- Ties two upright sheet brackets together at one end, so that the frame on a robot arm doesn't lean sideways.
- Datum: midway between the brackets, level with the middle of their fixing points. The brackets' outer faces are 66 mm apart. Each has two M4 nuts, 31 mm above and below the datum and 7 mm in from its end edge.
- A motor's end cap lies 45 mm below the datum. A plug and its leads rise from it, and reach 6 mm out past the brackets' end edges.
- The frame carries about 1.5 kg of plate, conduit and cover at up to 20 m/s²: 30 N sideways at its top.
- It rides on the arm, so every gram counts. Indoors, under a cover.
- 6,000 a year.

Two upright sheets joined only at top and bottom fold sideways like a parallelogram. A plate across their ends, held at two heights on each side, stops that by working in shear.

I bend it as a channel: a web across the ends and two legs that lap the brackets' outer faces. Its inside width is 66 mm. The legs are 23 mm deep, and their holes lie where the nuts are, with the web standing 9 mm clear of the bracket ends, and so about 3 mm clear of the motor's plug. Being 76 mm high, it encloses the screws 62 mm apart and stays 7 mm above the motor's cap.

The load is small, so 2 mm of 5052 is stiff enough and light; this alloy also bends to a 2 mm inside radius without cracking. The holes are 5 mm for M4 screws, which takes up the spread of two bends. Laser and press brake need no special tools.

CAD program (CadQuery, mm):

```python
"""Cross brace, drawn lying on its web: its height runs along X and its legs point to +Z. The origin is the middle of the web."""

import cadquery as cq

CLEARANCE = {3: 3.4, 4: 4.5, 5: 5.5, 6: 6.6, 8: 9, 10: 11}  # ISO 273 medium

BEND_R = 2
SIDE_Y = 32
SIDE_T = 2
SIDE_TABS = (-77, 0, 77)
BRACE_X = 94
BRACE_HEIGHT = 76
BRACE_SCREW_Z = 31
BRACE_LEG = 22

outer_y = SIDE_Y + 1.5 * SIDE_T
inner_y = outer_y - SIDE_T
screw_level = BRACE_X - SIDE_TABS[-1]

brace = (
    cq.Workplane("YZ")
    .polyline([
        (-outer_y, BRACE_LEG),
        (-outer_y, -SIDE_T / 2),
        (outer_y, -SIDE_T / 2),
        (outer_y, BRACE_LEG),
        (inner_y, BRACE_LEG),
        (inner_y, SIDE_T / 2),
        (-inner_y, SIDE_T / 2),
        (-inner_y, BRACE_LEG),
    ])
    .close()
    .extrude(BRACE_HEIGHT / 2, both=True)
)

# Bends, inside and outside
brace = brace.edges("|X").filter(lambda e: abs(e.Center().z - SIDE_T / 2) < 0.01).fillet(BEND_R)
brace = brace.edges("|X and <Z").fillet(BEND_R + SIDE_T)

# Screw holes through both legs
screws = (
    cq.Workplane("XZ")
    .pushPoints([(-BRACE_SCREW_Z, screw_level), (BRACE_SCREW_Z, screw_level)])
    .circle((CLEARANCE[4] + 0.5) / 2)
    .extrude(60, both=True)
)

result = brace.cut(screws)
```
